A hand-tightened nut clamps a centrifuge rotor on its drive, and the rotor's cover must click onto the same nut. Heights count from the rotor face under the nut: an M6 stud of stainless 303 with 1 mm pitch reaches up to 7.6 mm, and the cover's knob starts at 14 mm, with a 6 mm bore whose straight part ends at 20.5 mm and an O-ring, 4 mm inside with a 2 mm cord, that comes to rest at 16.2 mm and must stay stretched there. Users apply up to 2 N m with gloved fingers, the nut must not work loose at 13,400 rpm, it is autoclaved at 121 °C, and the yearly need is 20,000.

Every surface is round about one axis, so the nut is turned from stainless 303 bar, which cuts well and stands the autoclave. The stud is of 303 too, and dry stainless threads can gall and seize, so the thread must be greased, and again after each autoclaving, with a PFPE grease, which stands 121 °C; mineral grease would swell the EPDM O-ring in the nut's face. The rim is 28 mm across and 8 mm high, and knurled for gloved fingers.

The nut bears on the rotor between 16.8 and 26 mm across, on average 10.7 mm from the axis, and friction there takes most of the torque. At 2 N m and a friction of 0.15 the M6 thread pulls with 2 / (0.00016 + 0.00047 + 0.0016) = 900 N, the terms being for pitch, thread and face, and about six turns carry that. The thread sits in a blind hole, and a boss 15 mm across gives it cover above.

The face has a recess 16.8 mm wide and 1.6 mm deep for a 13 x 2 mm O-ring. The ring stands 0.4 mm proud, and its friction on the rotor keeps the nut from turning loose.

A 4 mm post on top ends in a ball of 5.6 mm, centred at 18 mm. It enters the knob's 6 mm bore with 0.2 mm all round. The cover's ring stretches over the ball and rests 1.8 mm below its centre, where the ball is still 4.3 mm across, so the ring pulls the cover down.

The model, in CadQuery:

```python
"""Rotor nut."""

import cadquery as cq

STUD_D = 6
STUD_PITCH = 1
NUT_D, NUT_H, NUT_BOSS_D, NUT_BOSS_H, NUT_TAP, NUT_DRILL, POST_D, BALL_D, BALL_Z = 28, 8, 15, 13, 9.2, 11, 4, 5.6, 18
NUT_RECESS = (16.8, 1.6)


def turned(points):
    """A half section of (radius, z) points, revolved about z."""
    return cq.Workplane("XZ").polyline(points).close().revolve(360, (0, 0, 0), (0, 1, 0))


def tapped(d, drill, thread, depth):
    """A blind hole above z = 0, tapped or reamed to d for part of its depth."""
    return turned([(0, 0), (d / 2, 0), (d / 2, thread), (drill / 2, thread), (drill / 2, depth), (0, depth + 0.3 * drill)])


def nut_outline():
    """Radius and z from the root of the ball down."""
    r, boss, post = NUT_D / 2, NUT_BOSS_D / 2, POST_D / 2
    return [(post, BALL_Z - (BALL_D**2 - POST_D**2) ** 0.5 / 2), (post, NUT_BOSS_H + 1), (post + 1, NUT_BOSS_H), (boss - 0.5, NUT_BOSS_H), (boss, NUT_BOSS_H - 0.5),
            (boss, NUT_H), (r - 1, NUT_H), (r, NUT_H - 1), (r, 1), (r - 1, 0)]


# The rim is knurled on the lathe and drawn plain
outline = nut_outline()
nut = (
    cq.Workplane("XZ")
    .polyline(outline + [(0, 0), (0, BALL_Z + BALL_D / 2)])
    .threePointArc((BALL_D / 2, BALL_Z), outline[0])
    .close()
    .revolve(360, (0, 0, 0), (0, 1, 0))
    .cut(tapped(STUD_D, STUD_D - STUD_PITCH, NUT_TAP, NUT_DRILL))
    .cut(cq.Workplane("XY").circle(NUT_RECESS[0] / 2).extrude(NUT_RECESS[1]))
)

result = nut
```
